Design the first gear of a truck's traction drive. It turns with the motor, whose hollow shaft has an 18 mm bore, 36 deep, with a keyway for a 6 × 6 × 25 key. Measured from that shaft's end face, the mating gear's teeth lie from 3 to 18 mm out; it has 97 teeth of module 1.5, and its axis is 87 mm away. The motor gives 6 N m at 2,400 rpm, and a brake on the same shaft holds 16 N m through this gear. Motor and gear must draw out together through a 50 mm bore. It runs in grease in a closed case. Yearly need: 300.

An 87 mm centre distance with 97 teeth of module 1.5 leaves 19 teeth, with a root circle of 24.75 mm. A gear bored for an 18 mm shaft would have only 0.6 mm left over its keyway. So I cut the teeth on their own shank, which goes into the motor's bore.

The shank is 34 long and 0.02 mm over the bore, pressed in, with the key for the torque: 16 N m puts about 37 MPa on the key's flank. A 22 mm collar, smaller than the root circle so that the hob can run out, sets the teeth 2 mm off the shaft's end. They are 17 wide and overlap the mating gear by 1 mm on each side. Their 31.5 mm tip circle passes the 50 mm bore.

The steel is 16MnCr5, turned and hobbed. Only the teeth are case-hardened; the shank stays soft and is ground last to its fit.

The part in CadQuery (millimetres):

```python
"""Motor pinion. The end face of the motor's shaft lies at z = 55; the teeth lie beyond it, toward +z."""

import math
import cadquery as cq


def polar(radius, degrees):
    return radius * math.cos(math.radians(degrees)), radius * math.sin(math.radians(degrees))


GRIP = 0.02  # for the press fits: goes onto the shank's diameter, and comes off the keyway's width
LEAD_IN = 0.5
FAST_MODULE = 1.5
MOTOR_TEETH = 19
BACKLASH = 0.12
MOTOR_PINION_Z = (57, 74)
MOTOR_KEY = (6, 6, 25)
KEY_DEPTH = {5: 3, 6: 3.5, 8: 4}  # DIN 6885, in the shaft
SHANK_D = 18
SHANK_Z = (21, 55)
SHANK_COLLAR_D = 22


def stepped(steps, edge=LEAD_IN):
    """The half section of a shaft from (diameter, from, to), with its ends chamfered."""
    side = [(d / 2, z) for d, *ends in steps for z in ends]
    (r0, z0), (r1, z1) = side[0], side[-1]
    return [(0, z0), (r0 - edge, z0), (r0, z0 + edge), *side[1:-1], (r1, z1 - edge), (r1 - edge, z1), (0, z1)]


def involutes(sketch, module, count, angle, play, tip, root):
    """Involute teeth between two radii, with a tooth on +x."""
    pitch, pressure = module * count / 2, math.radians(angle)
    base = pitch * math.cos(pressure)

    def involute(a):
        return math.tan(a) - a

    def half(r):
        return math.degrees(math.pi / 2 / count - play / 2 / pitch + involute(pressure) - involute(math.acos(min(base / r, 1))))

    foot = max(base, root)
    middle = foot + 0.4 * (tip - foot)
    sketch = sketch.moveTo(*polar(root, -half(foot)))
    for k in range(count):
        a, b = 360 * k / count, 360 * (k + 1) / count
        sketch = (
            sketch.lineTo(*polar(foot, a - half(foot)))
            .threePointArc(polar(middle, a - half(middle)), polar(tip, a - half(tip)))
            .threePointArc(polar(tip, a), polar(tip, a + half(tip)))
            .threePointArc(polar(middle, a + half(middle)), polar(foot, a + half(foot)))
            .lineTo(*polar(root, a + half(foot)))
        )
        if k < count - 1:
            sketch = sketch.lineTo(*polar(root, b - half(foot)))
    return sketch.close()


def teeth_gaps(module, count, z0, z1):
    blank = cq.Workplane("XY", origin=(0, 0, z0)).circle(module * (count / 2 + 2))
    tip, root = module * (count / 2 + 1), module * (count / 2 - 1.25)
    return involutes(blank, module, count, 20, BACKLASH, tip, root).extrude(z1 - z0)


def shaft_keyway(diameter, key, span):
    """A shaft's keyway, in the middle of a hub that covers the span."""
    floor = cq.Plane(origin=(diameter / 2 - KEY_DEPTH[key[0]], 0, sum(span) / 2), xDir=(0, 0, 1), normal=(1, 0, 0))
    return cq.Workplane(floor).slot2D(key[2], key[0] - GRIP).extrude(key[1])


MOTOR_PINION = [(SHANK_D + GRIP, *SHANK_Z), (SHANK_COLLAR_D, SHANK_Z[1], MOTOR_PINION_Z[0]), (FAST_MODULE * (MOTOR_TEETH + 2), *MOTOR_PINION_Z)]

result = (
    cq.Workplane("XZ")
    .polyline(stepped(MOTOR_PINION))
    .close()
    .revolve(360, (0, 0, 0), (0, 1, 0))
    .cut(teeth_gaps(FAST_MODULE, MOTOR_TEETH, *MOTOR_PINION_Z))
    .cut(shaft_keyway(SHANK_D, MOTOR_KEY, SHANK_Z))
)
```
